Left half of the closed gearbox in a walking toy robot. x runs outward from the joint with the right half, y rearward and z up from the crank's axis, in mm.

- Crank: drum 16 across, running out to x = 25.6; its flange, 17.6 across, ends at x = 19.4.
- Three steel axles, 2 across, ending at x = 20, at z = 12, 23.4 and 35.4. Gears reach x = 17.2; the wheel at z = 35.4 is 16.7 across, from x = 14.5.
- Motor at z = 45.4: face at x = 9.6, boss 6.15 across, 1.7 long. Its two leads, 1 across, leave through the box's top at x = 0, y = -2 and 0.
- Slider: plate at x = 22.7 to 25.2 with upright slots 5.15 wide, guided at z = 30 and 61.5.
- Torso: bore 19.6 across round the crank, x = 23.5 to 25; screw post facing forward at x = 12, y = 6, z = 68.8.
- Room: y from -13.5 to 15.8, but only to 13 above z = 42.
- Loads: 113 N outward on the crank, 83 N inward on the slider.
- Grease stays in. 100,000 a year.

Every shaft lies along x, so a shell drawn along x carries all its bearings on one core, in line with each other. ABS with 1.5 mm walls does for this, closed by three tapping screws whose bosses reach 1 mm into the other half and align it.

The crank runs in a bore of about 16.1 mm that continues through a 19.4 mm trunnion, 6 mm long in all. The trunnion also locates the box in the torso. The wall's inner face stops the crank's flange: 113 N on about 38 mm² is 3 MPa.

The axles end in blind sockets of 2.05 mm, so they cannot wander. A socket of 6.2 mm centres the motor's boss, and so its pinion; it is cut away below because the first wheel turns there. Outside, two 5 mm pegs on 7.5 mm shoulders guide the slider.

The back steps in from 15.6 to 12 mm for its upper third to keep within the room. An ear takes the torso's screw.

CAD program (FreeCAD, mm):

```python
"""Left gearbox half. Here the crank's axis lies at z = CRANK_Z (143.5), not at 0."""

import math
import FreeCAD as App
import Part
from FreeCAD import Vector

PLAY = 0.25
CORNER_R = 0.75
ROOT_R = 0.4
PILOT, SCREW_HOLE, POST_D, SPIGOT = 2.05, 2.9, 5.2, 1
PEG_D = 5.0
STUD_D = 7.5
SNUG = 0.05
CRANK_Z = 143.5
LINK_T = 2.5
SLIDER_X = 22.7
SLIDER_GUIDES = (173.5, 205)
STAGES, MODULES = [(8, 32), (10, 30), (10, 28), (10, 30)], (0.5, 0.6, 0.6, 0.6)
WHEEL_X, WHEEL_T = (14.5, 11.2, 7.9, 1.9), 2.7
AXIS_Z = [CRANK_Z + sum(m * sum(teeth) / 2 for m, teeth in zip(MODULES[k:], STAGES[k:])) for k in range(5)]  # motor, three axles, crankshaft
AXLE_D = 2
AXLE_L = 40
CASE_X, CASE_WALL, CASE_TOP = 21, 1.5, 209.3
CASE = [(-12, 132.3, 10), (15.6, 132.3, 6), (15.6, 177, 3), (12, 183, 3), (12, CASE_TOP, 3), (-12, CASE_TOP, 3)]  # the leads pass behind its stepped back
CASE_SCREWS, CASE_EAR, EAR_Y = [(11.3, 151.3), (11.3, 172.2), (-7.7, 205)], (12, 212.3), (4, 6)
CRANK_D = 16
TRUNNION_D = 19.4
TRUNNION_X = 25.5
MOTOR_X = 9.6
MOTOR_BOSS = (6.15, 1.7)


def oblong(u0, u1, v0, v1):
    return [(u0, v0), (u1, v0), (u1, v1), (u0, v1)]


def joined(runs):
    """A closed wire through corners (one point) and arcs (three points), with lines between them."""
    edges = []
    for run, after in zip(runs, runs[1:] + runs[:1]):
        if len(run) > 1:
            edges.append(Part.Arc(*run).toShape())
        if (run[-1] - after[0]).Length > 1e-5:
            edges.append(Part.makeLine(run[-1], after[0]))
    return Part.Wire(edges)


def contour(points, place, grow=0):
    """A closed wire through corners (u, v, radius), grown outward; place puts (u, v) in space."""
    flat = [Vector(p[0], p[1], 0) for p in points]
    turn = math.copysign(1, sum(a.cross(b).z for a, b in zip(flat, flat[1:] + flat[:1])))
    runs = []
    for a, b, c, p in zip(flat[-1:] + flat, flat, flat[1:] + flat[:1], points):
        into, out = (b - a).normalize(), (c - b).normalize()
        mitre = Vector(into.y + out.y, -into.x - out.x, 0) * (turn / (1 + into.dot(out)))
        corner, bend = b + mitre * grow, math.atan2(into.cross(out).z, into.dot(out))
        if len(p) > 2 and p[2]:
            r = max(p[2] + grow * math.copysign(1, bend * turn), 0.15)
            leg = r * abs(math.tan(bend / 2))
            middle = corner + (out - into).normalize() * (r * (1 / math.cos(bend / 2) - 1))
            runs.append([corner - into * leg, middle, corner + out * leg])
        else:
            runs.append([corner])
    return joined([[place(v.x, v.y) for v in run] for run in runs])


def prism(points, start, end, draft):
    """An outline drawn along x, narrowing by its draft (widening, if that is negative)."""
    grow = -abs(end - start) * math.tan(math.radians(draft))
    return Part.makeLoft([contour(points, lambda u, v: Vector(start, u, v)),
                          contour(points, lambda u, v: Vector(end, u, v), grow)], True, True)


def turned(profile, at):
    """A solid of revolution along x from (radius, place on the axis)."""
    y, z = at
    rim = [Vector(w, y + r * math.cos(0.7), z + r * math.sin(0.7)) for r, w in profile]
    return Part.Face(Part.makePolygon(rim + rim[:1])).revolve(Vector(0, y, z), Vector(1, 0, 0), 360)


def peg(at, d, start, end, draft=0.6, lead=0):
    """A round peg or hole, d across at start, that narrows toward end; there its edge may have a lead-in."""
    r = d / 2 - abs(end - start) * math.tan(math.radians(draft))
    tip = [(r, end - math.copysign(lead, end - start)), (r - lead, end)] if lead else [(r, end)]
    return turned([(0, start), (d / 2, start), *tip, (0, end)], at)


def stud(at, root, shoulder, tip, d=STUD_D):
    """A cored pivot peg on a shoulder."""
    slope = math.tan(math.radians(0.6))
    return turned([(PILOT / 2 - (tip - root) * slope, root), (d / 2 + (shoulder - root) * slope, root), (d / 2, shoulder), (PEG_D / 2, shoulder), (PEG_D / 2 - 0.03, tip - 0.3), (PEG_D / 2 - 0.3, tip), (PILOT / 2, tip)], at)


def screw_slot(at, y0, y1):
    """The way for a screw along y in a piece that is drawn along x: open toward +x."""
    (x, z), r = at, SCREW_HOLE / 2
    points = [(x - r, z - r, r - 0.05), (x + 6, z - r - 0.15), (x + 6, z + r + 0.15), (x - r, z + r, r - 0.05)]
    return Part.Face(contour(points, lambda u, v: Vector(u, y0, v))).extrude(Vector(0, y1 - y0, 0))


def case_room():
    """The wall runs round each screw's boss, and every inside corner has a radius."""
    wall, boss, r = CASE_WALL - 0.02, POST_D / 2, CORNER_R + PLAY
    left, right, back = CASE[0][0], CASE[1][0], CASE[3][0]
    low, step, shelf = CASE[0][1], CASE[2][1], CASE[3][1]
    quarter, half_turn = math.pi / 2, math.pi
    bend = math.atan2(right - back, shelf - step)
    rise = 3 * math.tan(bend / 2)
    far = boss + r
    a = math.acos((right - wall - r - CASE_SCREWS[0][0]) / far)

    def round_boss(at, n0, n1):
        """The arcs round a boss, between walls that face the angles n0 and n1."""
        y, z = at
        return [
            (y + far * math.cos(n0 - a), z + far * math.sin(n0 - a), r, n0, n0 - a + half_turn),
            (y, z, boss, n0 - a, n1 + a - 2 * half_turn),
            (y + far * math.cos(n1 + a), z + far * math.sin(n1 + a), r, n1 + a + half_turn, n1 + 2 * half_turn),
        ]

    # centre y, centre z, radius, first and last angle; clockwise arcs bulge into the room
    arcs = [
        (left + 10, low + 10, 10 - wall, half_turn, 3 * quarter),
        (right - 6, low + 6, 6 - wall, 3 * quarter, 4 * quarter),
        *round_boss(CASE_SCREWS[0], 0, 0),
        *round_boss(CASE_SCREWS[1], 0, 0),
        (right - 3, step - rise, 3 - wall, 0, bend),
        (back + 3, shelf + rise, 3 + wall, half_turn + bend, half_turn),
        (back - 3, CASE_TOP - 3, 3 - wall, 0, quarter),
        *round_boss(CASE_SCREWS[2], quarter, half_turn),
    ]

    def outline(x, shrink):
        runs = []
        for y, z, radius, first, last in arcs:
            q = radius - math.copysign(shrink, last - first)
            runs.append([Vector(x, y + q * math.cos(t), z + q * math.sin(t)) for t in (first, (first + last) / 2, last)])
        return joined(runs)

    end = CASE_X - CASE_WALL
    room = Part.makeLoft([outline(-2, 0), outline(end, (end + 2) * math.tan(math.radians(0.6)))], True, True)
    return room.makeFillet(CORNER_R, [e for e in room.Edges if e.CenterOfMass.x > end - 0.01])


def motor_socket(root):
    """It centres the motor's boss, and so the pinion; below, it is open to the first gear."""
    r, wheel = MOTOR_BOSS[0] / 2 + 0.03, MODULES[0] * (STAGES[0][1] + 2) + 0.3
    tube = turned([(r + 0.3, MOTOR_X + 0.1), (r + 1.2, MOTOR_X + 0.1), (r + 1.35, root), (r - 0.11, root), (r, MOTOR_X + 0.5)], (0, AXIS_Z[0]))
    return tube.cut(peg((0, AXIS_Z[1]), wheel, MOTOR_X - 1, root + 1))


floor, motor = CASE_X - CASE_WALL, AXIS_Z[0]
root = floor + 0.7
rounded = [peg((0, z), 4.2, WHEEL_X[0] + WHEEL_T + PLAY, root, -0.6) for z in AXIS_Z[1:4]]
rounded += [prism(oblong(way * 3.7, way * 14, motor - 0.6, motor + 0.6), MOTOR_X + 0.15, root, -0.6) for way in (1, -1)]


def at_root(c):
    """Whether an edge with this centre lies where a boss or a rib meets the room's walls."""
    on_floor = c.x > floor - 0.01
    boss = on_floor and abs(c.y) < 0.01
    rib = abs(c.z - motor) < 0.8 and (on_floor or abs(c.y) > 9.5)
    return boss or rib


# A room less the bosses and ribs that stand on its walls, with their roots rounded.
room = case_room().cut(rounded)
room = room.makeFillet(ROOT_R, [e for e in room.Edges if at_root(e.CenterOfMass)])

x, z = CASE_EAR
case = prism(CASE, 0, CASE_X, 0.6).cut(room.cut(motor_socket(root)))

bodies = [peg((0, CRANK_Z), TRUNNION_D, CASE_X - 0.5, TRUNNION_X)]
bodies += [stud((0, guide), CASE_X, SLIDER_X - PLAY, SLIDER_X + LINK_T + SNUG) for guide in SLIDER_GUIDES]
bodies.append(prism(oblong(*EAR_Y, CASE_TOP - 0.8, z + 3.6), 0, x + 3.5, 0.6))
bodies += [peg(at, POST_D, 0, -SPIGOT, lead=0.3) for at in CASE_SCREWS]
case = case.fuse(bodies).removeSplitter()

holes = [screw_slot(CASE_EAR, EAR_Y[0] - 1, EAR_Y[1] + 1)]
holes.append(peg((0, CRANK_Z), CRANK_D + 0.17, CASE_X - CASE_WALL - 1, TRUNNION_X + 1, 0.55))  # crank bore
holes += [peg((0, axle), AXLE_D + 0.05, 16, AXLE_L / 2 + 0.05, 0) for axle in AXIS_Z[1:4]]
holes += [peg((0, guide), PILOT - 0.1, CASE_X + 1, floor - 0.5, 0) for guide in SLIDER_GUIDES]
holes.append(Part.makeBox(4, 5, 5, Vector(-2, -3.5, CASE_TOP - 3)))  # lead notch
holes += [turned([(0, -SPIGOT), (PILOT / 2 + 0.3, -SPIGOT), (PILOT / 2, 0.3 - SPIGOT), (PILOT / 2 - 0.2, floor), (0, floor)], at) for at in CASE_SCREWS]

result = case.cut(holes).removeSplitter()
Part.show(result)
```
